Design the arm that holds one castor out from the frame of a driverless pallet vehicle. There are four on each, 240 a year.

Heights are from the floor, distances outward from the vehicle's centre line. Two rails run lengthwise, both from 120 to 160 mm out: the lower one's top is at 73 mm, the upper one's underside at 178 mm. The castor's axis is 260 mm out. Its welded pad, 86 mm lengthwise by 104 mm across, has its top at 138 mm.

The castor has twin 100 mm wheels, 56 mm wide overall, which trail by 30 mm and must swivel right round. It loads the arm with up to 3.5 kN.

On the front pair, the battery's lug is held by an M8 screw 140 mm out and 105 mm up. The lug lies in the plane of the castor's axis, on the arm's outer face.

A single upright plate between the two rails does the job: it is deep where the bending is greatest and needs no folding. It is laser-cut from 15 mm S355 and welded to both rails over their full 40 mm width.

The lower edge slopes from the rail up to the pad and clears the swivelling wheels by more than 15 mm. Above the pad the plate is 40 mm deep at its neck, then tapers outward.

With the wheel trailing outward, 3.5 kN acts 92 mm from the neck and bends it to 80 MPa. With the wheel trailing lengthwise, the load is 37.5 mm off the plate's middle and twists it, at about 57 MPa in shear. Both at once, which can't quite happen, come to some 130 MPa.

The M8 hole is in all four, so there is one blank. It is tapped after welding.

The part in CadQuery (millimetres):

```python
"""Castor bracket."""

import cadquery as cq

TUBE = 40
GROUND, BASE_T = 25, 8
BASE_TOP = GROUND + BASE_T
SLOT_LOW = 240
RAIL_Y = 140
PAD_T = 12
FOOT_T = 10
RAIL_TOP, TOP_RAIL_TOP = BASE_TOP + TUBE, SLOT_LOW - FOOT_T - PAD_T
BATTERY_EAR_Z = 105
CASTOR_Y = 260
CASTOR_H = 128
ARM_T = 15
ARM_PAD_T = 10

inside, top, pad = RAIL_Y - TUBE / 2, TOP_RAIL_TOP - TUBE, CASTOR_H + ARM_PAD_T
corners = [(inside, RAIL_TOP), (inside + TUBE, RAIL_TOP), (CASTOR_Y - 62, pad, 12), (CASTOR_Y + 25, pad), (CASTOR_Y + 25, pad + 12, 4),
           (CASTOR_Y - 45, top, 40), (inside, top)]

# it stands between floor rail and top rail, and reaches out over a castor
bracket = (
    cq.Workplane("XZ", origin=(0, ARM_T / 2, 0))
    .polyline([corner[:2] for corner in corners])
    .close()
    .pushPoints([(RAIL_Y, BATTERY_EAR_Z)])
    .circle(8 / 2)  # the front pair holds the battery
    .extrude(ARM_T)
)
for u, v, radius in (corner for corner in corners if len(corner) == 3):
    bracket = bracket.edges(cq.selectors.NearestToPointSelector((u, 0, v))).fillet(radius)

result = bracket
```
